Needed: the end wall of a drone's battery box, 240 a year. It also takes the pull of two hand levers that hold the battery down.

Datum: middle of the battery's underside, on the wall's outer face.
- The box is 158 mm wide and 103 mm high. Its flanges take M3 screws at ±72 mm, 22, 59 and 96 mm up. Two more M3 screws enter an inner part on the centre line at 31 and 46 mm.
- A guide on the aircraft, 52 mm wide, rises 19.5 mm into the wall's plane.
- The levers pivot at ±37 mm, 6 mm outside the wall. Each swings a lobe, within 20 mm of its pivot, outward to open. The lobe is 2.5 mm thick, its underside 9.7 mm up.
- Upside down, four levers share the battery's 58 N, besides the seal's squeeze.
- A latch bracket needs M2.5 threads at ±13 mm, 73.5 mm up. Its 6 mm spring presses on the wall at 84 mm.
- Screw heads must lie flush.

This is a flat wall full of openings, so it is laser-cut from 5052-H32 sheet. At 3 mm it can hold the bracket's M2.5 threads directly, and M3 countersunk heads sink flush.

The guide gets a notch 52.6 mm wide and 20 mm high, open at the bottom, with 0.3 mm of play a side. The levers' windows run from 32 to 57 mm out, because a lobe sweeps to about 55 mm as it opens. The lower edge of each window is at 9.7 mm, exactly where the lobe bears, so a 9.7 mm deep bar of metal takes the pull. Between notch and window 5.7 mm remains.

Countersinks and threads are machined after cutting, together with a seat 6.5 mm across and 1 mm deep that keeps the spring from wandering.

The model, in build123d:

```python
"""Battery end plate, lying flat: y runs up from the battery's underside and z points outward, with the outer face at z = 0."""

import math
from build123d import *

ADD, CUT = Mode.ADD, Mode.SUBTRACT
CLEAR = {2: 2.4, 2.5: 2.9, 3: 3.4, 4: 4.5}
SINK = {2.5: 5.6, 3: 6.72}  # ISO 10642
BOX_HALF = 79
BOX_H = 103
SHELL_T = 1
END_T = 3
SHELL_R = 1
SEAT = 1.3
END_SCREWS = [(x, z) for x in (-72, 72) for z in (22, 59, 96)]
BAY_SCREWS = [(0, 31), (0, 46)]
KEEPER_H = 19.5
KEEPER_NOSE = 26
LEVER_X = 37
LOBE_Z = 10.5
LEVER_WASHER = 0.5
LOBE_WINDOW = (LEVER_X - 5, LEVER_X + 20, LEVER_WASHER + LOBE_Z - SEAT, LOBE_Z + 5)  # in the end plate
BRACKET_SCREWS = [(-13, 73.5), (13, 73.5)]
LATCH_SPRING_Y, LATCH_SEAT = 84, (6.5, 1)


def rounded_corner(before, corner, after, r):
    """Where an arc of radius r leaves one leg of a corner, its middle, and where it meets the other."""
    u, v = (before - corner).normalized(), (after - corner).normalized()
    half = math.radians(u.get_angle(v)) / 2
    return corner + u * (r / math.tan(half)), corner + (u + v).normalized() * (r / math.sin(half) - r), corner + v * (r / math.tan(half))


def outline(points, r=0):
    """A polygon with its corners rounded by r, or by a point's third number."""
    if sum(a[0] * b[1] - a[1] * b[0] for a, b in zip(points, points[1:] + points[:1])) < 0:
        points = points[::-1]
    spots, radii = [Vector(*p[:2]) for p in points], [p[2] if len(p) > 2 else r for p in points]
    corners = [rounded_corner(spots[i - 1], p, spots[(i + 1) % len(spots)], radii[i]) if radii[i] else (p,) for i, p in enumerate(spots)]
    edges = []
    for corner, following in zip(corners, corners[1:] + corners[:1]):
        if len(corner) == 3:
            edges.append(Edge.make_three_point_arc(*corner))
        if (corner[-1] - following[0]).length > 1e-6:
            edges.append(Edge.make_line(corner[-1], following[0]))
    return Face(Wire(edges))


def pad(sketch, z0, z1, mode=ADD, on=Plane.XY):
    extrude(on.offset(z0) * sketch, amount=z1 - z0, dir=on.z_dir, mode=mode)


def block(x0, x1, y0, y1, z0, z1, r=0, mode=ADD, on=Plane.XY):
    pad(outline([(x0, y0), (x1, y0), (x1, y1), (x0, y1)], r), z0, z1, mode, on)


def boss(places, d, z0, z1, mode=ADD, on=Plane.XY):
    with Locations(*[on.location * Pos(x, y, (z0 + z1) / 2) for x, y in places]):
        Cylinder(d / 2, abs(z1 - z0), mode=mode)


def bore(places, d, z0, z1, on=Plane.XY):
    boss(places, d, z0, z1, CUT, on)


def countersunk(places, m, face, back, on=Plane.XY):
    """Clearance holes from face to back, sunk at the face."""
    bore(places, CLEAR[m], face, back, on)
    sink(places, SINK[m], face, math.copysign((SINK[m] - CLEAR[m]) / 2, back - face), on)


def sink(places, d, face, depth, on=Plane.XY):
    """Cones of 90 degrees, d across at the face; a negative depth goes down."""
    with Locations(*[on.location * Pos(x, y, face) * Rot(180 * (depth < 0), 0, 0) for x, y in places]):
        Cone(d / 2, max(d / 2 - abs(depth), 0), min(abs(depth), d / 2), align=(Align.CENTER, Align.CENTER, Align.MIN), mode=CUT)


notch, (x0, x1, y0, y1) = KEEPER_NOSE + 0.3, LOBE_WINDOW
with BuildPart() as plate:
    pad(outline([(notch, 0, 1), (BOX_HALF, 0), (BOX_HALF, BOX_H), (-BOX_HALF, BOX_H), (-BOX_HALF, 0), (-notch, 0, 1), (-notch, KEEPER_H + 0.5, 1), (notch, KEEPER_H + 0.5, 1)], SHELL_R + SHELL_T), -END_T, 0)
    for s in (-1, 1):  # the levers' lobes bear on the lower edges
        block(s * x0, s * x1, y0, y1, -END_T, 0, 1, CUT)
    countersunk(END_SCREWS + BAY_SCREWS, 3, 0, -END_T)
    bore(BRACKET_SCREWS, 2.5, -END_T, 0)
    bore([(0, LATCH_SPRING_Y)], LATCH_SEAT[0], -LATCH_SEAT[1], 0)

result = plate.part
```
